A roll manipulator's mast turns on a slewing ring. This part joins the ring to the fixed pedestal pipe and carries the rotation stop. Datum: the pipe's axis and the ring's seat.

- Below: pipe 320 mm outside, 10 mm wall, joined for good.
- Above: fixed outer ring, 420 mm outside, 339 mm bore, with twelve M12 threads on 386 mm, screwed from below. One thread lies in line with the stop.
- The turning inner ring starts 8 mm above the seat and must stay free.
- A 35 mm stop pin stands at 340 mm radius, 50 mm above the seat.
- A 10 mm cable and an 8 mm hose rise near the axis.
- Loads: 13 kN·m tilting moment; about 11 kN sideways on the pin, 25 mm above the seat.
- The seat must be flat once the pipe is on. Indoors; 12 a year.

The ring needs a flat, centred seat, and welding would spoil one cut beforehand. So the S355 blank is plasma-cut, welded to the pipe, and only then milled and drilled.

The blank is 30 mm thick, of which 25 mm remain under the ring. The worst screw sees 4 × 13 / (12 × 0.386) = 11 kN, well within an M12. A 338.8 mm pilot centres the ring with 0.2 mm of play. It is 5 mm high, which leaves 3 mm under the turning inner ring.

The bore is 240 mm, smaller than the pipe's 300 mm inside. The ledge between them holds four 9 mm holes for the tie rods that clamp the weldment on the mill.

For the stop, the round plate grows one 86 mm wide ear. Its hole is 37 mm, since plasma cuts roughly, and is centred at 341 mm. The pin is welded against the hole's inner side and so stands at 340 mm. About 24 mm of steel remain round it.

The part in CadQuery (millimetres):

```python
"""Pedestal flange. Its underside is z = 0, the ring's seat z = 25; the stop lies toward +x."""

import cadquery as cq

RING_D = 420
RING_BORE = 250
RING_RACE = 335
OUTER_PCD = 386
RING_BOLTS = 12
OUTER_BORE = RING_RACE + 4
FLANGE_T, PILOT_H, PILOT_PLAY = 25, 5, 0.2  # the outer ring's seat is milled round the pilot after welding
PEDESTAL_TIES = 270
STOP_R = 340
STOP_PIN = (35, 100)
STOP_HOLE = 37
FLANGE_EAR = 86
STOP_HOLE_R = STOP_R + (STOP_HOLE - STOP_PIN[0]) / 2  # the pin is welded in against the inner side of its plasma-cut hole
LEAD_IN = 1
CLEAR = {3: 3.4, 4: 4.5, 5: 5.5, 6: 6.6, 8: 9, 10: 11, 12: 13.5, 16: 17.5}

PEDESTAL_PILOT = OUTER_BORE - PILOT_PLAY

ear = (
    cq.Workplane("XY")
    .center(STOP_HOLE_R / 2, 0)
    .slot2D(STOP_HOLE_R + FLANGE_EAR, FLANGE_EAR)
    .extrude(FLANGE_T)
)

ring_pilot = (
    cq.Workplane("XY", origin=(0, 0, FLANGE_T))
    .circle(PEDESTAL_PILOT / 2)
    .extrude(PILOT_H)
    .faces(">Z")
    .edges()
    .chamfer(LEAD_IN)
)

flange = (
    cq.Workplane("XY")
    .circle(RING_D / 2)
    .extrude(FLANGE_T)
    .union(ear)
    .union(ring_pilot)
    .faces(">Z")
    .workplane(origin=(0, 0, 0))
    .hole(RING_BORE - 10)
    .polarArray(PEDESTAL_TIES / 2, 45, 360, 4)
    .hole(CLEAR[8])
    .polarArray(OUTER_PCD / 2, 0, 360, RING_BOLTS)
    .hole(CLEAR[12])
    .pushPoints([(STOP_HOLE_R, 0)])
    .hole(STOP_HOLE)
)

result = flange
```
